Two of these hold a servo motor's three body parts together: front shield, aluminium housing, rear shield. Yearly need: 40,000.

Measured from the mounting face, the head's seat is 3 mm deep, in a notch rounded to 3 mm about the screw's axis. Nothing may stand out of the face, since the machine's flat surface covers it. The clearance hole is 3.4 mm wide. The M3 thread in the rear shield, cast aluminium, runs from 65.3 to 80, but another screw comes from behind and ends at 75.

The pull from shaft loads is about 75 N per screw, and friction in the joint must hold 0.96 N m. The housing goes from 20 °C at assembly to about 70 °C in use. The screw is driven from the front by a power driver.

A long M3 with a small head is a headed part: two blows on wire, a rolled thread, then hardening to class 8.8 and blackening. The shank stays at the wire's 2.7 mm, and rolling raises the thread to 3 mm.

The head is 5.6 mm wide and 2.4 high. It clears the notch by 0.2 mm and lies 0.6 mm below the face. A cross recess, 1.6 mm deep, takes the driver. In straight walls a tapered bit would bear only at the rim and slip out under power, so the recess is the standard tapered one, ISO 4757 type H no. 1. It narrows from 2.9 mm across at the mouth to 1.3 at the floor.

At 70 mm the tip ends at 73, which gives 7.7 mm of thread in the aluminium, over two and a half diameters, and stays 2 mm off the other screw. The 12 mm thread starts ahead of the shield, so it can't run out early.

The housing grows more than the steel: 12 millionths x 50 K x 206 GPa adds about 120 MPa, which class 8.8 bears easily. The service loads are small beside the clamping force.

CAD program (build123d, mm):

```python
"""Case screw. z = 0 is the head's seat, 3 mm behind the mounting face; the head points to +z, and the tip is at z = -70."""

import math
from build123d import *

CASE_SCREW = 3
CASE_SCREW_L, CASE_THREAD_L, CASE_SHANK_D = 70, 12, 2.7
CASE_HEAD_D, CASE_HEAD_H, CASE_CROWN_R = 5.6, 2.4, 1.2
CROSS_L, CROSS_W, CROSS_DEPTH = 2.9, 0.7, 1.6  # ISO 4757 type H no. 1, drawn with a flat floor
CROSS_FOOT_L, CROSS_FOOT_W = 1.3, 0.5  # the recess tapers to this at its floor
LEAD_IN = 0.3


def level(z):
    return Plane.XY.offset(z)


def polar(radius, angle):
    return radius * math.cos(math.radians(angle)), radius * math.sin(math.radians(angle))


def half_section(*points):
    """A profile of (radius, z) points, to be revolved about z."""
    with BuildSketch(Plane.XZ) as profile:
        Polygon(*points, align=None)
    return profile.sketch


def turned(corners, angle):
    cos, sin = polar(1, angle)
    return [(x * cos - y * sin, x * sin + y * cos, *rest) for x, y, *rest in corners]


def case_screw_profile(thread_d=CASE_SCREW):
    """From the tip to the top of the pan head; the shank stays at the size of the wire."""
    head, shank, thread = CASE_HEAD_D / 2, CASE_SHANK_D / 2, thread_d / 2
    run_out = CASE_THREAD_L - CASE_SCREW_L
    return [(0, -CASE_SCREW_L), (shank - 0.2, -CASE_SCREW_L), (thread, LEAD_IN - CASE_SCREW_L), (thread, run_out), (shank, run_out + 0.1), (shank, -0.2), (shank + 0.2, 0),
            (head, 0), (head, CASE_HEAD_H), (0, CASE_HEAD_H)]


def cross_corners(length, width):
    arm = [(width, -width / 2), (length / 2, -width / 2), (length / 2, width / 2), (width, width / 2)]
    return [corner for k in range(4) for corner in turned(arm, 90 * k)]


with BuildPart() as screw:
    revolve(half_section(*case_screw_profile()), Axis.Z)
    fillet(screw.edges().filter_by(GeomType.CIRCLE).sort_by(Axis.Z)[-1], CASE_CROWN_R)
    for z, length, width in ((CASE_HEAD_H, CROSS_L, CROSS_W), (CASE_HEAD_H - CROSS_DEPTH, CROSS_FOOT_L, CROSS_FOOT_W)):
        with BuildSketch(level(z)):
            Polygon(*cross_corners(length, width), align=None)
    loft(ruled=True, mode=Mode.SUBTRACT)

result = screw.part
```
